This cap closes the outer end of a float in a pool robot's handle, and is the face that the owner sees. Coordinates run from the handle's middle (x), its mid-plane (y) and its pivot line (z), in mm. The cap meets the float's 2 mm shell at x 185, where the outline has corners at (y ±12.5, z 171.5), (±68, 227), (±47, 250) and (0, 257). The foam inside reaches x 213.3. Outside lies the handle's cover, with its inner face at x 216.7, its outer face at x 219 and an opening with corners near (±12, 181), (±64, 227.5), (±46, 249) and (0, 256), plus 0.5 all round. From z 240 up the cover is also cut away over y ±50, so that the float's top lies open to the hand. The cover is screwed on after the cap. It gets sun, chlorine and the odd knock; make 80,000 a year.

Two outlines, a larger one behind the cover and a smaller one through it, make the fastening. The body of the cap follows the shell's outline from x 185 to a shoulder at x 215.4, which lies 1.3 behind the cover's wall and cannot pass its opening. The smaller face goes through with 0.5 of play and ends at x 219.3, just proud of the cover. No screw, glue or snap is needed.

ASA is chosen for the sun, and injection moulding suits the dished shape, which parts at its rim. The walls are about 2 thick. The body's inside ends at x 213.4, so the foam just fits, and the raised face is hollowed further to keep the wall even. The top has a thumb recess at its outer end.

CAD program (build123d, mm):

```python
"""Float cap. z counts from the robot's floor here, so the handle's pivot line lies at z 216."""

import math
from build123d import *

POD_X = (72, 202)
ARM_FACE_X = (211.5, 219)
CAP_X = 185
HEART = [(12.5, 387.5, 6), (68, 443, 20), (47, 466, 10), (0, 473, 140)]
CAP_FACE = [(12, 397, 5), (64, 443.5, 17), (46, 465, 10), (0, 472, 140)]
ADD = Mode.ADD
CUT = Mode.SUBTRACT
KEEP = Mode.PRIVATE


def spot(axis, u, v, at):
    return Vector(*{"x": (at, u, v), "y": (u, at, v), "z": (u, v, at)}[axis])


def symmetric(half):
    """A whole outline from its right half, listed upward."""
    return [*half, *[(-u, v, r) for u, v, r in half[::-1] if u]]


def around(corners):
    """Each corner with the directions in and out of it."""
    points = [Vector(u, v) for u, v, _ in corners]
    return [(p, (p - points[k - 1]).normalized(), (points[(k + 1) % len(points)] - p).normalized(), corners[k][2]) for k, p in enumerate(points)]


def grown(corners, by):
    """An anticlockwise outline, offset outward."""
    moved = []
    for p, a, b, r in around(corners):
        q = p + Vector(a.Y + b.Y, -a.X - b.X) * (by / (1 + a.dot(b)))
        moved.append((q.X, q.Y, r and max(r + by * math.copysign(1, a.cross(b).Z), 0.3)))
    return moved


def sketch(axis, corners, at):
    edges, arcs = [], []
    for p, a, b, r in around(corners):
        half = math.acos(max(min(a.dot(b), 1), -1)) / 2
        ends = (p - a * r * math.tan(half), p + (b - a).normalized() * r * (1 / math.cos(half) - 1), p + b * r * math.tan(half)) if r else (p, p)
        arcs.append([spot(axis, q.X, q.Y, at) for q in ends])
    for before, arc in zip([arcs[-1], *arcs], arcs):
        edges.append(Edge.make_line(before[-1], arc[0]))
        if len(arc) == 3:
            edges.append(Edge.make_three_point_arc(*arc))
    return Face(Wire(edges))


def feature(solids, mode):
    if mode != KEEP:
        add(solids, mode=mode)
    return solids[0] if len(solids) == 1 else solids


def cut(*solids):
    feature(list(solids), CUT)


def blend(axis, *levels, mode=ADD):
    """A ruled loft through (corners, place) levels."""
    return feature(loft([sketch(axis, *level) for level in levels], ruled=True, mode=KEEP).solids(), mode)


def pad(axis, corners, start, end, draft=1, mode=ADD):
    """An extrusion that narrows toward its end by the draft angle."""
    if not draft:
        return feature(extrude(sketch(axis, corners, start), abs(end - start), dir=spot(axis, 0, 0, end - start).normalized(), mode=KEEP).solids(), mode)
    return blend(axis, (corners, start), (grown(corners, -abs(end - start) * math.tan(math.radians(draft))), end), mode=mode)


def pod_taper(corners, by, x):
    return grown(corners, by - (POD_X[1] - x) * math.tan(math.radians(0.55))), x


def thumb_scoop(end, way, inset):
    """The recess in the top of a float, at the end that faces this way along x."""
    shape = lambda half, depth: [(-depth, -half, half - 1), (10, -half - 1.5, 0), (10, half + 1.5, 0), (-depth, half, half - 1)]
    recess = blend("z", (shape(10 + inset, 15 + inset), -inset), (shape(19 + inset, 27 + inset), 12.5), mode=KEEP)
    return recess.rotate(Axis.Y, 1.5).rotate(Axis.Z, 90 - 90 * way).translate((end, 0, 463.4))


heart, face = pod_taper(symmetric(HEART), 0, CAP_X)[0], ARM_FACE_X[1]
with BuildPart() as cap:
    pad("x", heart, CAP_X, face - 3.6, 0.6)
    blend("x", (symmetric(CAP_FACE), face - 4), (grown(symmetric(CAP_FACE), -0.1), face - 0.6), (grown(symmetric(CAP_FACE), -0.8), face + 0.3))
    cut(thumb_scoop(face, 1, 0))
    with BuildPart(mode=KEEP) as room:
        pad("x", grown(heart, -2), CAP_X - 1, face - 5.6, 0.6)
        pad("x", grown(symmetric(CAP_FACE), -2.2), face - 6, face - 1.7)
        cut(thumb_scoop(face, 1, 2))
    cut(room.part)

result = cap.part
```
